Design the wall of a dry housing for an 8 kW voltage converter on an underwater vehicle. Twenty are needed a year.

- Depth 500 m: 50 bar from outside, air inside.
- The housing stands upright. A lid closes each end, with its flange 200 mm from the other's. Both lids are 178 mm across.
- Each lid has a spigot for a 144 mm bore, 20 mm long, with O-rings 6 and 14 mm from the flange.
- Each lid is held by eight M4 × 16 screws on a 158 mm circle, 5.5 mm of which is in the lid.
- The converter hangs from the upper lid and needs a clear 126 mm.
- For a leak test, the housing is pumped out before each dive.

The sea presses the lids on, and so does the air in the leak test. The screws only hold them while the housing is handled. What sets the wall is the room for their threads. On the 158 mm circle an M4 thread stands 5 mm clear of the 144 mm bore; an outside of 172 mm gives it the same 5 mm on the other side.

That wall is ample for the depth: 2 × 5 × 86²/(86² − 71.5²) = 32 MPa, against 275 for 6061-T6. Aluminium keeps so thick a tube light, and anodising protects it.

Only the ends need a fine bore. They are 144 mm for the length of the spigots; between them the tube is 143 mm. At each mouth a chamfer opens to 145.6 mm, so that the O-rings are squeezed gradually and not cut.

The threads are 13 mm deep, for 10.5 mm of screw. The tube is turned, and both bolt circles are drilled in a jig.

The part in OpenSCAD (millimetres):

```openscad
// Power tube.

$fn = 96;

CAN_D = 172;
HULL_BORE = 144;
HULL_PCD = 158;
SPIGOT = 20;
POWER_L = 200;
HULL_INSIDE = 143;
PITCH = 0.7;  // M4

// Revolves the corners (diameter, z) about z.
module turned(points) {
    rotate_extrude()
        polygon([for (p = points) [p[0] / 2, p[1]]]);
}

// Places children around a pitch circle; way = -1 faces them down.
module circle_of(pcd, z, count, way = 1) {
    for (k = [0 : count - 1])
        rotate([0, 0, 360 * k / count])
            translate([pcd / 2, 0, z])
                rotate([way > 0 ? 0 : 180, 0, 0])
                    children();
}

// Blind thread; the core hole runs three pitches deeper.
module tapped(m, depth) {
    core = m - PITCH;
    end = depth + 3 * PITCH;
    turned([
        [0, 1], [m, 1], [m, -depth], [core, -depth],
        [core, -end], [0, -end - 0.3 * core]
    ]);
}

function housing_half(d) = [
    [HULL_INSIDE, SPIGOT + 4],
    [HULL_BORE, SPIGOT + 1],
    [HULL_BORE, 2],
    [HULL_BORE + 1.6, 0],
    [d - 1.6, 0],
    [d, 0.8]
];

function housing_wall(d, length) =
    let (half = housing_half(d))
    concat(half, [for (i = [len(half) - 1 : -1 : 0]) [half[i][0], length - half[i][1]]]);

module housing_tube(d, length) {
    difference() {
        turned(housing_wall(d, length), $fn = 360);
        circle_of(HULL_PCD, length, 8) tapped(4, 13);
        circle_of(HULL_PCD, 0, 8, -1) tapped(4, 13);
    }
}

housing_tube(CAN_D, POWER_L);
```
